One shaft across a circuit breaker's mechanism links the drive, the latch and three poles. Places count from its middle, to the right.

- Ends: ball bearings 25 x 47 x 12 mm, at 255 to 267 mm on both sides. The shaft must end within 273 mm.
- Hubs: eight, each 12 mm wide and 40 mm across, centred at -210, -119, -27.5, 0, 27.5, 72, 112 and 210 mm. They must keep their angles and places.
- The hubs at 27.5 mm either way carry journals for two middle bearings.
- Assembly: the hubs are held in their bays, and the shaft is pushed through them from the right.
- Load: it swings 42 degrees, 10,000 times each way; the latch can strike it with 300 N m.
- The welded frame may be half a millimetre out in width.
- 2,000 a year.

The latch's blow decides how the hubs are held. A 6 mm cross pin through 25 mm would see 300/0.025 = 12 kN at each of its two sections, which is close to its limit. I hob involute splines instead, module 1 with 28 teeth. At 14 mm radius the blow is 21 kN; over 28 flanks, 12 mm long and 1.7 mm high, that is 37 MPa if all share it.

The splines run through for 436 mm, 30 mm over their tips, so the shaft slides through every hub to its place. Eight dimples in one line take set screws, which only stop the hubs from moving sideways.

The shaft is heat-treated 42CrMo4 bar, 540 mm long, turned at both ends and ground for its bearings. The left seat, 24.97 mm, slides into its bearing, and two ring grooves place the shaft there. The right seat is a press fit and 15 mm long for a 12 mm bearing, so that bearing can sit where the welded frame puts it.

CAD program (CadQuery, mm):

```python
"""Main shaft, along z from its middle. z points to the left, so a place y to the right lies at z = -y."""

import math
import cadquery as cq


def polar(radius, angle):
    return (radius * math.cos(math.radians(angle)), radius * math.sin(math.radians(angle)))


RUN = 0.05  # off the free lengths between the splines and the bearing seats
SLIP = 0.03  # off a seat that slides into a bearing, and over which hubs are threaded
SIDE_Y = 270  # inner face of the side plates
PITCH = 210
POLES = (-PITCH, 0, PITCH)
SHAFT_D = 25
PLATE = 12
SPLINE_MODULE, SPLINE_TEETH, SPLINE_PLAY, SPLINE_Y = 1, 28, 0.05, 218
SPLINE_D = SPLINE_MODULE * (SPLINE_TEETH + 2)
DIMPLE_D, DIMPLE_DEPTH, DIMPLE_ANGLE = 6.5, 2.5, 118
MAIN_SLEEVE_Y = 21.5
BEARING_W = 12
HOUSING_MOUTH = 3
LATCH_ARM_Y = -125
STOP_Y = 72
DAMPER_Y = 112
PRESSURE_ANGLE = 20
CIRCLIP_GROOVE, CIRCLIP_T = 23.9, 1.2  # DIN 471 25
EDGE = 0.5

MAIN_HUBS = [*POLES, LATCH_ARM_Y + PLATE / 2, STOP_Y, DAMPER_Y, *[way * (MAIN_SLEEVE_Y + PLATE / 2) for way in (-1, 1)]]
MAIN_SEAT = SIDE_Y - HOUSING_MOUTH  # outer face of its bearings


def turned_shaft():
    """The shaft without its splines; the left bearing alone places it, between two circlips."""
    end, journal, seat, root = SHAFT_D / 2, (SHAFT_D - RUN) / 2, (SHAFT_D - SLIP) / 2, CIRCLIP_GROOVE / 2
    inner, groove = MAIN_SEAT - BEARING_W, CIRCLIP_T + 0.1
    return (
        cq.Workplane("XZ")
        .polyline([
            (0, -SIDE_Y), (end - EDGE, -SIDE_Y), (end, EDGE - SIDE_Y), (end, -inner),
            (journal, -inner), (journal, inner - groove),
            (root, inner - groove), (root, inner),
            (seat, inner), (seat, MAIN_SEAT),
            (root, MAIN_SEAT), (root, MAIN_SEAT + groove),
            (seat, MAIN_SEAT + groove), (seat, SIDE_Y - EDGE), (seat - EDGE, SIDE_Y), (0, SIDE_Y),
        ])
        .close()
        .revolve(360, (0, 0), (0, 1))
    )


def gear_outline(teeth, module, backlash):
    """Involute teeth, the first on +x."""
    pitch = module * teeth / 2
    base, root, tip = pitch * math.cos(math.radians(PRESSURE_ANGLE)), pitch - 1.25 * module, pitch + module - 0.02

    def half_tooth(radius):
        here, there = math.acos(min(base / radius, 1)), math.radians(PRESSURE_ANGLE)
        return 90 / teeth + math.degrees(math.tan(there) - there - math.tan(here) + here - backlash / 2 / pitch)

    def flank(k, way):
        return [polar(radius, k * 360 / teeth + way * half_tooth(radius)) for radius in (root + 0.25 * module, pitch, tip)]

    outline = cq.Workplane("XY").moveTo(*flank(0, -1)[0])
    for k in range(teeth):
        rising, falling, following = flank(k, -1), flank(k, 1), flank(k + 1, -1)
        outline = (
            outline.threePointArc(rising[1], rising[2])
            .lineTo(*falling[2])
            .threePointArc(falling[1], falling[0])
            .threePointArc(polar(root, (k + 0.5) * 360 / teeth), following[0])
        )
    return outline.close()


splines = gear_outline(SPLINE_TEETH, SPLINE_MODULE, SPLINE_PLAY).extrude(SPLINE_Y, both=True)
shaft = turned_shaft().union(splines)

# A blind hole that ends in the drill's point, for each hub's screw
floor = SPLINE_D / 2 - DIMPLE_DEPTH
point = DIMPLE_D / 2 / math.tan(math.radians(DIMPLE_ANGLE / 2))
dimple = (
    cq.Workplane("XY")
    .polyline([(0, SPLINE_D / 2), (DIMPLE_D / 2, SPLINE_D / 2), (DIMPLE_D / 2, floor), (0, floor - point)])
    .close()
    .revolve(360, (0, 0), (0, 1))
)
for y in MAIN_HUBS:
    shaft = shaft.cut(dimple.translate((0, 0, -y)))

result = shaft
```
